Inside the handle of a 230 V hand saw, the mains cord must be held by its jacket, so that a pull or twist outside never reaches the switch terminals. Design the piece that presses the cord down. The anchorage has to pass the pull and torque test of EN 62841-1.

The datum is the end faces of two plastic bosses in the housing:

- The bosses stand 18 mm apart, one each side of the cord. Each carries a round spigot, 6.2 mm across and 1.2 mm high with 10° sides, and takes a 3.5 mm tapping screw.
- The cord is rubber, 7 mm across. It lies across a housing rib, 2 mm thick, that runs from boss to boss with its edge 1.5 mm below the datum.
- Above the cord, the handle cover's inner wall is 9.5 mm from the datum.

Assemblers tighten the screws by hand, and overtightening must not crush the cord. The cord may be replaced on site. Quantity: 60,000 a year.

The grip on the cord should come from the part's shape and not from how hard someone turns a screw. So the clamp is a saddle that seats on both bosses. Once it is down, more torque adds no squeeze.

It is moulded in PA6-GF30 V0, which insulates and is stiff enough to span the cord. The foot is 27 x 9 mm and 3.2 mm thick. An arch over the cord rises to 8 mm, which leaves 1.5 mm under the cover.

The groove's roof is 5.5 mm above the datum, just touching the cord. Two teeth reach 1.6 mm down from it. They stand one each side of the rib, and in height 5.5 + 1.5 − 1.6 = 5.4 mm remain for a 7 mm cord, a squeeze of 23%. The tips are about 1.3 mm wide, so they dent the jacket without cutting it.

Sockets of 6.5 mm drop over the 6.2 mm spigots and hold the saddle in place while the screws go in. The screw holes are 4 mm.

CAD program (CadQuery, mm):

```python
"""Cord clamp, drawn upside down: Z = 0 is the bosses' end faces, and -Z points up to the handle cover.

The cord runs along X. CORD_Z (its axis) and CLAMP_Z (the bosses' end faces) are measured from the seam between housing and cover.
"""

from math import radians, tan
import cadquery as cq

WALL = 2.5
DRAFT = 1
CORD_D = 7
CORD_Z = -6
CLAMP_Z = -4
CLAMP_PITCH = 18
CLAMP_W = 8
CLAMP_T = 3.2
CLAMP_TOOTH = 1.6
CLAMP_SPIGOT = (6.2, 1.2)
CLAMP_ROOF = CORD_Z - CLAMP_Z - CORD_D / 2


def turned(*points):
    """Round about Z, from the (radius, z) corners of its section."""
    return cq.Workplane("XZ").polyline(points).close().revolve(360, (0, 0, 0), (0, 1, 0))


def peg(d, z0, z1, draft=DRAFT):
    """d across at z0, narrowing toward z1."""
    return turned((0, z0), (d / 2, z0), (d / 2 - abs(z1 - z0) * tan(radians(draft)), z1), (0, z1))


def block(length, width, z0, z1, draft=DRAFT, r=0):
    """length x width at z0, narrowing toward z1."""
    sections = []
    for z, less in ((z0, 0), (z1, abs(z1 - z0) * tan(radians(draft)))):
        s = cq.Sketch().rect(length - 2 * less, width - 2 * less)
        if r:
            s = s.vertices().fillet(r - less).reset()
        sections.append(s.moved(cq.Location(cq.Vector(0, 0, z))))
    return cq.Workplane("XY").placeSketch(*sections).loft(ruled=True)


def clamp_spigot(play=0):
    """On each of the cord clamp's bosses; it locates the clamp before the screws go in."""
    return peg(CLAMP_SPIGOT[0] + play, 0, -CLAMP_SPIGOT[1], 10)


def clamp_groove():
    top = (CORD_D + 1.4) / 2
    bottom = top + CLAMP_ROOF / tan(radians(80))
    return (
        cq.Workplane("YZ")
        .polyline([(-top, 0), (-bottom, CLAMP_ROOF), (bottom, CLAMP_ROOF), (top, 0)])
        .close()
        .extrude(40, both=True)
        .faces("<Z")
        .edges("|X")
        .fillet(2.5)
    )


result = (
    block(CLAMP_W + 1, CLAMP_PITCH + CLAMP_W + 1, 0, -CLAMP_T, r=4)
    .union(block(CLAMP_W, CLAMP_PITCH - 7.2, 0, CLAMP_ROOF - WALL, r=1))
    .cut(clamp_groove())
)
for x in (-2.3, 2.3):  # blunt teeth that squeeze the jacket by a fifth over the housing's rib
    tooth = block(2.4, CORD_D + 1.5, CLAMP_ROOF - 0.5, CLAMP_ROOF + CLAMP_TOOTH, 15)
    result = result.union(tooth.translate((x, 0, 0)))
for y in (-CLAMP_PITCH / 2, CLAMP_PITCH / 2):
    result = result.cut(peg(4, 0, -CLAMP_T).translate((0, y, 0)))
    result = result.cut(clamp_spigot(0.3).translate((0, y, 0)))
```
